The cap closes the nose of a router spindle. It clamps the outer rings of the front bearings and keeps wood dust out. Stations in mm, forward from the front face of the outer ring.
- Outer ring: flat face from 40 to 47 across, at 0. The cap must press here and nowhere else.
- Front seat: bore 47.006 up to 2; M52 × 1 thread from 4 to 12; its front face is at 12, 75 across.
- A locknut turns inside the cap at 18,000 rpm: 31 across from 0 to 2, 36 to 9, 43 to 17, 48 to 25. It must never touch.
- Tightened from the front, with the locknut not yet fitted.
- No rubbing seal, because of the speed.
- Needed: 3,000 a year.

Clamping and sealing meet in one turned ring of C45, 20 mm long. At the back, a 46.97 mm register enters the seat's bore and presses on the outer ring. Ahead of it the M52 × 1 thread engages for nearly 6 mm.

The flange is 75 mm across to match the nose, and it stops 0.4 mm short of the seat. If it touched, the thread force would go into the seat and the bearings would be loose.

Inside, the bore follows the locknut in three steps, 0.2 mm clear a side and 0.5 mm clear at the step faces. Dust has to work its way inward through the steps past a part that throws it outward, and nothing rubs.

Two 4 mm holes in the front face, on a 62 mm circle, take a pin spanner. They are 4.5 mm deep in a flange of 7.6 mm.

CAD program (FreeCAD, mm):

```python
"""Front cap. Z = 0 is its front face and Z runs rearward, so the outer ring's face is at Z = 20.

The stations in the constants also run rearward, with the outer ring's face at -23 (BEARING_X).
"""

import FreeCAD as App
import Part
from FreeCAD import Vector

BEARING_X = -23
OUTER_SPACER = (41, 46.95)
NOSE_D = 75
SEAT_X = -35
CAP_X = -43
CAP_THREAD = 52
GAP = 0.2  # a side, in the labyrinth: the locknut turns clear of the cap
SEAM = 0.4  # the cap stops on the outer rings, short of the seat
LABYRINTH = [(48, -40), (43, -32), (36, -25)]  # inner steps
CAP_OUT = [(NOSE_D, SEAT_X - SEAM, 1, 0.3), (CAP_THREAD - 1.4, -33.3), (CAP_THREAD, -26.3, 0.7, 0.7), (46.97, BEARING_X, 0, 0.3)]  # thread and register
CAP_IN = [*[(d + 2 * GAP, end + 0.5) for d, end in LABYRINTH], (OUTER_SPACER[0], BEARING_X)]
CAP_HOLES = (62, 4, 4.5)


def steps(start, rows, bore=False):
    """The (diameter, z) corners of turned steps; z = 0 at station start."""
    corners, z, way = [], 0, 2 if bore else -2
    for k, (d, end, *chamfers) in enumerate(rows):
        first, last = chamfers or (0, 0)
        near = [row[0] for row in rows[max(k - 1, 0):k + 2]]
        foot = [next((n for n in near if c and abs(d + way * c - n) < 0.1), d + way * c) for c in (first, last)]  # a chamfer runs out on its neighbour
        for corner in [(foot[0], z), (d, z + first), (d, end - start - last), (foot[1], end - start)]:
            if corner not in corners:
                corners.append(corner)
        z = end - start
    return corners


def half_section(outside, inside):
    """The face between two lists of (diameter, z), to revolve about Z."""
    points = [Vector(d / 2, 0, z) for d, z in outside + inside[::-1]]
    return Part.Face(Part.makePolygon(points + points[:1]))


circle, d, depth = CAP_HOLES
cap = half_section(steps(CAP_X, CAP_OUT), steps(CAP_X, CAP_IN, bore=True)).revolve(Vector(0, 0, 0), Vector(0, 0, 1), 360)
for x in (circle / 2, -circle / 2):
    cap = cap.cut(Part.makeCylinder(d / 2, depth, Vector(x, 0, 0)))

result = cap
Part.show(result)
```
